A servo motor's shaft carries, in order from the flange plane (x 0, rearward positive): a plain output end, 9 k6, from x −20 to a shoulder at 0; a 12 mm lip seal from 0.5 to 7.5; a 6001 bearing from 10.5 to 18.5; a rotor core with two end rings, bore 14, from 23 to 80, its 50 mm key centred at 51.5; a brake hub, bore 12, from 101 to 113 with an 8 mm key; a shim and spacer; a 6000 bearing from 127.75 to 135.75; its M10 × 0.75 nut, 4 mm thick; and an encoder, bore 6, from 140.5 to 150, drawn on by an M3 screw. Keys are 4 mm square. It turns at 6,000 rpm, peaks at 3.4 N m and takes 170 N across x −10. Yearly need: 12,000.

Everything slides on from one end or the other, so the diameters rise from both ends to a 16.5 mm collar between front bearing and rotor. The front bearing and the brake hub slide freely over 11.9 mm lengths to reach their seats; the bearing and hub seats are 0.01 mm oversize.

The worst section is the 9 mm shoulder: 170 N × 10 mm bends it to 24 MPa and 3.4 N m twists it to 24 MPa, together 48 MPa. C45 is ample, and it can be induction-hardened where the seal lip runs.

It is turned from bar, its keyways milled, and its seats ground between centres, so they share one axis. Both ends have an M3 thread with a centre cone; the rear one also takes the encoder's screw. A shoulder at x 101 lets the nut clamp hub, shim, spacer and bearing together. An 8.8 mm relief ends the thread.

The part in build123d (millimetres):

```python
"""Shaft. It lies along z, which is the brief's x: 0 in the flange plane, rearward positive."""

import math
from collections import namedtuple
from build123d import *

TOP = 31.5  # top_plane()'s height when none is given; the keyways give their own
PITCH = {2.5: 0.45, 3: 0.5}
SHIELD_L = 26
FRONT_BEARING_X = 10.5
Bearing = namedtuple("Bearing", "bore outside width inner_ring outer_ring")
FRONT_BEARING = Bearing(12, 28, 8, 17.1, 17.7)  # 6001, floating
REAR_BEARING = Bearing(10, 26, 8, 15.1, 15.7)  # 6000 C3, locating
SHEET, STATOR_SHEETS = 0.5, 102
STACK_L = SHEET * STATOR_SHEETS  # length of the stator's stack, held within 0.25
HOUSING_X = SHIELD_L + STACK_L
HOUSING_L = 55.5
WALL_Z = 49  # front of the bearing wall
SPIGOT_L = 3
NIP = 0.25  # the rear bearing stands out of its housing's wall by this
REAR_FACE = HOUSING_L + SPIGOT_L
SHAFT_END_D, SHAFT_END_L = 9, 20  # 9 k6 x 20 to a square shoulder in the flange plane, with an M3 thread and a 60 degree centre cone
COLLAR_D, CORE_SEAT_D, WAIST_D, HUB_SEAT_D, STUB_D = 16.5, 14, 13.8, 12, 6
SLIP_D = 11.9  # 12 h11: the seal's land and the spacer's seat, which the front bearing and the hub pass freely
FIT = 0.01  # oversize of the bearing and hub seats
ROTOR_SHEETS = 100
CORE_L = SHEET * ROTOR_SHEETS
CORE_X = SHIELD_L + (STACK_L - CORE_L) / 2
BALANCE_T = 3.5
KEY, KEYWAY_W, KEY_DEPTH, HUB_KEY_L = 4, 3.98, 2.5, 8  # parallel keys DIN 6885 in keyways P9; the core's is a size small, to spare its yoke
BRAKE_L = 20
BRAKE_GAP = 0.2
ARMATURE_T = 2.5
HUB_FLANGE_T = 2.3
BRAKE_HUB_L = 12
BRAKE_X = HOUSING_X + WALL_Z - BRAKE_L
HUB_X = BRAKE_X - BRAKE_GAP - ARMATURE_T - HUB_FLANGE_T
WALL_END = HOUSING_X + REAR_FACE
NUT_X = WALL_END + NIP
REAR_BEARING_X = NUT_X - REAR_BEARING.width
SHIM_X = HUB_X + BRAKE_HUB_L
NUT_THREAD = 10
NUT_PITCH = 0.75
UNDERCUT_D, UNDERCUT_X, UNDERCUT_W = 8.8, NUT_X - 1, 2 * NUT_PITCH  # the thread's relief
STUB_X, TAIL_X, CENTRE_THREAD, CENTRE_CONE_D = 140, 150, 8, 4.2
SHAFT_BREAK, RAMP = 0.3, 0.5
SHAFT_STEPS = [  # diameter, and where it ends
    (SHAFT_END_D, 0), (SLIP_D, FRONT_BEARING_X - RAMP), (FRONT_BEARING.bore + FIT, FRONT_BEARING_X + FRONT_BEARING.width),
    (COLLAR_D, CORE_X - BALANCE_T), (CORE_SEAT_D, CORE_X + CORE_L + BALANCE_T + RAMP), (WAIST_D, HUB_X), (HUB_SEAT_D + FIT, SHIM_X),
    (SLIP_D, REAR_BEARING_X - RAMP), (REAR_BEARING.bore + FIT, NUT_X), (NUT_THREAD, STUB_X), (STUB_D, TAIL_X)]
KEYWAYS = [(CORE_X + CORE_L / 2, CORE_L, CORE_SEAT_D), (HUB_X + BRAKE_HUB_L / 2, HUB_KEY_L, HUB_SEAT_D)]  # middle, length, seat
LOW = (Align.CENTER, Align.CENTER, Align.MIN)
HIGH = (Align.CENTER, Align.CENTER, Align.MAX)


def tan(degrees):
    return math.tan(math.radians(degrees))


def rounded(corners, plane=Plane.XY):
    """A sketch through corners (x, y, radius)."""
    with BuildSketch() as sketch:
        Polygon(*[c[:2] for c in corners], align=None)
        for x, y, r in corners:
            if r:
                fillet(sketch.vertices().sort_by_distance((x, y, 0))[0], r)
    face = sketch.face()
    return plane * (face if face.normal_at().Z > 0 else -face)


def section(*points):
    """Half a section (radius, z), to be revolved about z."""
    return rounded([(*p, 0)[:3] for p in points], Plane.XZ)


def drill_depth(d, depth):
    return depth + 1.6 * PITCH[d]


def tapped(d, depth):
    """A blind thread and its tap drill, downward from z = 0."""
    with BuildPart() as hole:
        Cylinder(d / 2, depth, align=HIGH)
        Cylinder((d - PITCH[d]) / 2, drill_depth(d, depth), align=HIGH)
    return hole.part


def top_plane(z, y=TOP):
    """A plane at height y above the shaft's axis, facing +y; its x runs along the shaft."""
    return Plane((0, y, z), x_dir=(0, 0, 1), z_dir=(0, 1, 0))


def shaft_break(d, beside):
    """Height and length of the chamfer on a seat's edge; a low step is all ramp, and ends and the thread have a larger chamfer."""
    step, size = (d - beside) / 2, 2 * SHAFT_BREAK if not beside or d == NUT_THREAD else SHAFT_BREAK
    return (0, 0) if step < 0 else (step, RAMP) if step <= RAMP else (size, size)


def shaft_profile(steps=SHAFT_STEPS):
    """(radius, z) from the shaft end to the tail."""
    points, start = [], -SHAFT_END_L
    sizes = [0] + [d for d, _ in steps] + [0]
    for before, (d, end), after in zip(sizes, steps, sizes[2:]):
        (front, lead), (back, trail) = shaft_break(d, before), shaft_break(d, after)
        points += [(d / 2 - front, start), (d / 2, start + lead), (d / 2, end - trail), (d / 2 - back, end)]
        start = end
    return list(dict.fromkeys((round(r, 3), round(z, 3)) for r, z in points))


def tube(bore, outside, length):
    with BuildPart() as ring:
        Cylinder(outside / 2, length, align=LOW)
        Hole(bore / 2)
    return ring.part


with BuildPart() as shaft:
    revolve(section((0, -SHAFT_END_L), *shaft_profile(), (0, TAIL_X)), Axis.Z)
    with Locations((0, 0, UNDERCUT_X)):
        add(tube(UNDERCUT_D, COLLAR_D, UNDERCUT_W), mode=Mode.SUBTRACT)
    with Locations(Plane.XY.offset(TAIL_X), Plane((0, 0, -SHAFT_END_L), z_dir=(0, 0, -1))):
        add(tapped(3, CENTRE_THREAD), mode=Mode.SUBTRACT)
        Cone(0, CENTRE_CONE_D / 2, CENTRE_CONE_D / 2 / tan(30), align=HIGH, mode=Mode.SUBTRACT)
    for middle, length, seat in KEYWAYS:
        with BuildSketch(top_plane(middle, seat / 2 - KEY_DEPTH)):
            SlotCenterToCenter(length - KEY, KEYWAY_W)
        extrude(amount=KEY, mode=Mode.SUBTRACT)

result = shaft.part
```
